Thumb cap for the two control sticks of a toy drone's controller, 120,000 a year. The stick ends in an ABS pin, 4.4 mm across and 2.9 mm high with a bevelled top, standing on a round shoulder 7.0 mm across. That shoulder is 19 mm above the stick's pivot, and the thumb should rest 25 to 28 mm above the pivot. The stick leans 25 degrees every way, so the thumb pushes sideways as much as down and must not slide off. Allow for 20 N straight down from a heavy hand. The cap never has to come off again. It is a light accent colour against a dark stick, so it can't be one piece with it.

A thumb that pushes sideways needs an edge to push against. So the crown is dished 0.9 mm, and its rim has twelve small round pits, just over 1 mm wide and 1.3 deep.

The cap is 7 mm high, which puts its rim 26 mm above the pivot. It widens from 7.4 mm at the foot to 10.4 mm at 3 mm height. From that widest ring both sides taper away, so a plain two-part injection mould releases it.

It is ABS like the pin, so the two can be cemented for good. The bore is 4.5 mm, 0.05 mm clear all round for the cement, with a wider mouth to start it. It runs 4.6 mm deep, well past the pin, which leaves the middle of the crown only 1.5 mm thick, so that it should not sink. The ring round the bore is still nearly 3 mm thick and can sink at the rim or the flank, so the mould must pack it well and the first caps must be looked at for marks. A 20 N push goes through the foot into the shoulder, on about 19 mm², or roughly 1 MPa, and not through the cement.

CAD program (CadQuery, mm):

```python
"""Stick tip. A dished crown with twelve notches for the thumb.

Its foot lies on z = 0, which is 19 mm above the stick's pivot.
"""

from math import radians, tan
import cadquery as cq

TIP_D = 10.4


def post(d, z0, z1, draft):
    """A round post of diameter d at z0 that narrows toward z1."""
    return (
        cq.Workplane("XY", origin=(0, 0, z0))
        .circle(d / 2)
        .workplane(offset=z1 - z0)
        .circle(d / 2 - abs(z1 - z0) * tan(radians(draft)))
        .loft(ruled=True)
    )


def turned(points):
    """An outline of (r, z) points, revolved about z."""
    return cq.Workplane("XZ").polyline(points).close().revolve(360, (0, 0), (0, 1))


TIP_H = 7
TIP_WAIST = 3

r, high = TIP_D / 2, TIP_H
tip = turned(
    [
        (2.5, 0),
        (r - 1.5, 0),
        (r, TIP_WAIST),
        (r - 0.05, high - 0.7),
        (r - 0.6, high),
        (3.1, high),
        (2.2, high - 0.6),
        (0, high - 0.9),
        (0, high - 2.4),
        (2.15, high - 2.4),
        (2.25, 2.6),
        (2.25, 0.3),
    ]
)
notch = post(1.2, high + 0.5, high - 1.3, 3).val()
notches = (
    cq.Workplane("XY")
    .polarArray(r - 1.15, 0, 360, 12)
    .eachpoint(lambda loc: notch.moved(loc))
)

result = tip.cut(notches)
```
